Behind this cover are a breaker and 230 V terminals, so it may come off only with a tool, and it has to be earthed.

It closes an opening in the painted steel side of a control cabinet. The opening is 190 mm wide and 350 high, with 12 mm corners. Measured from its centre, six M4 threads are set in the side at x = ±104 and z = -165, 0 and 165. Round the opening the side is flat for at least 25 mm. Serrated washers, 8 mm across, go under the screw heads and must bite into the cover.

There is no load except a knee or a trolley. Dust should stay out, but it needn't be watertight. An electrician takes it off now and then. 60 a year.

A flat sheet is enough here, laser cut from 1.9 mm DC01. It lies on the outside of the cabinet and laps the opening by 18 mm on every side, so it measures 226 x 386 mm. The lap keeps fingers and most dust away from the terminals without a seal. The corners have 12 mm radii, so none is sharp at knee height.

The six holes match the threads and are 5.5 mm. An M4 screw has 0.75 mm to spare all round, so the cover still goes on when the threads are slightly off after welding and painting. The 8 mm washers still span the holes. They cut through the paint and join the cover to the earthed side through the screws.

Beside each hole 6 mm of sheet is left to the edge. I leave out folds: six screws hold the long sides down, and a flat piece is easy to put back.

The model, in FreeCAD:

```python
"""Hatch cover. It lies flat, with its back on z = 0 and the opening's centre at the origin; the brief's z runs along y here."""

import FreeCAD as App
import Part
from FreeCAD import Vector

CLEAR = {3: 3.4, 4: 4.5, 5: 5.5, 6: 6.6, 8: 9, 10: 11, 12: 13.5}
SHEET = 1.9
HATCH, HATCH_AT, HATCH_LAP = (190, 350), (140, 675), 18  # the opening's size, its centre on the cabinet's side (taken off again below), and the cover's lap
HATCH_SCREWS = [(HATCH_AT[0] + side * (HATCH[0] + HATCH_LAP) / 2, HATCH_AT[1] + z) for side in (-1, 1) for z in (-165, 0, 165)]

width, height = HATCH[0] + 2 * HATCH_LAP, HATCH[1] + 2 * HATCH_LAP
cover = Part.makeBox(width, height, SHEET, Vector(-width / 2, -height / 2, 0))
cover = cover.makeFillet(12, [e for e in cover.Edges if e.BoundBox.ZLength > SHEET / 2])

holes = [
    Part.makeCylinder(CLEAR[5] / 2, SHEET + 2, Vector(y - HATCH_AT[0], z - HATCH_AT[1], -1))
    for y, z in HATCH_SCREWS
]
cover = cover.cut(Part.makeCompound(holes))

result = cover
Part.show(result)
```
